- Seals a cast cable cap against the side of a robot's elbow, to IP54.
- Datum: centre of the cap's round part; x points along its tail.
- The cap's rim is 4 mm thick. Its outline is a 124 mm round that narrows into a tail, 52 mm wide, ending at x = 72.
- The elbow's ledge is flat and reaches 1.5 mm past that outline. A 100 mm round opening in it passes the harness.
- Four M4 screws on a 111 mm circle at 45° clamp the cap; the gap is to be 1.2 mm.
- At the tail a cable gland, 42 mm wide, stands on the joint in place of the rim.
- Grease, dust, 0 to 45 °C. The cap comes off for service.
- Yearly need: 3,000.

NBR withstands the grease and can be refitted after service. A 1.5 mm sheet closed to 1.2 mm is squeezed by 20 %, which takes up the unevenness of two machined faces.

The gasket follows the cap's outline but is far wider than its 4 mm rim. Round the opening it is a 12 mm band, from 50 to 62 mm radius. The 4.5 mm screw holes then lie inside the band, with 3.2 mm of rubber toward the opening and at least 4.6 mm outside.

The tail stays solid from the opening to x = 72. The gland therefore presses on the same sheet as the rim, and no joint is left at its corners.

It is a flat shape without small webs, so a steel-rule die cuts it in one stroke.

CAD program (build123d, mm):

```python
"""Cap gasket."""

import math
from build123d import *

CLEARANCE = {3: 3.4, 4: 4.5, 5: 5.5, 6: 6.6, 8: 9, 10: 11, 16: 18}
UP, DOWN, NEAR, FAR, FRONT, REAR = (Vector(v) for v in ((0, 0, 1), (0, 0, -1), (0, -1, 0), (0, 1, 0), (-1, 0, 0), (1, 0, 0)))
CAP_R = 62
CAP_TAIL = 72
GASKET_T = 1.5


def facing(at, way, x=None):
    """The plane at a point that looks along way."""
    way = Vector(way)
    x = Vector(x) if x is not None else FAR if abs(way.X) > 0.9 else REAR
    return Plane(at, x_dir=x - way * x.dot(way), z_dir=way)


def ring_of(at, way, circle, count, start=0.0):
    plane = facing(at, way)
    return [plane.from_local_coords(Vector(circle / 2, 0).rotate(Axis.Z, start + 360 * k / count)) for k in range(count)]


def outline(plane, corners, inset=0.0):
    """A face from corners (u, v, radius) that run anticlockwise, drawn in by inset."""
    points, runs = [Vector(c[0], c[1]) for c in corners], []
    for k, corner in enumerate(corners):
        come, go = (points[k] - points[k - 1]).normalized(), (points[(k + 1) % len(points)] - points[k]).normalized()
        turn = math.atan2(come.cross(go).Z, come.dot(go))
        inward = UP.cross(come + go).normalized()
        tip = points[k] + inward * (inset / math.cos(turn / 2))
        r = max(corner[2] - math.copysign(1, turn) * inset, 0.5) if len(corner) > 2 and corner[2] else 0
        leg = r * abs(math.tan(turn / 2))
        runs.append((tip - come * leg, tip + inward * math.copysign(r / math.cos(turn / 2) - r, turn), tip + go * leg))
    edges = []
    for k, (start, middle, end) in enumerate(runs):
        if (start - runs[k - 1][2]).length > 1e-6:
            edges.append(Edge.make_line(runs[k - 1][2], start))
        if (end - start).length > 1e-6:
            edges.append(Edge.make_three_point_arc(start, middle, end))
    return plane * Face(Wire(edges))


CAP_SPOTS = ring_of((0, 0, 0), UP, 2 * CAP_R - 13, 4, 45)
CAP_PLAN = [(-CAP_R, -CAP_R, CAP_R - 1), (22, -CAP_R, 60), (CAP_TAIL, -26, 5), (CAP_TAIL, 26, 5), (22, CAP_R, 60), (-CAP_R, CAP_R, CAP_R - 1)]

with BuildPart() as gasket:
    with BuildSketch():
        add(outline(Plane.XY, CAP_PLAN))
        Circle(CAP_R - 12, mode=Mode.SUBTRACT)
        with Locations(CAP_SPOTS):
            Circle(CLEARANCE[4] / 2, mode=Mode.SUBTRACT)
    extrude(amount=GASKET_T)

result = gasket.part
```
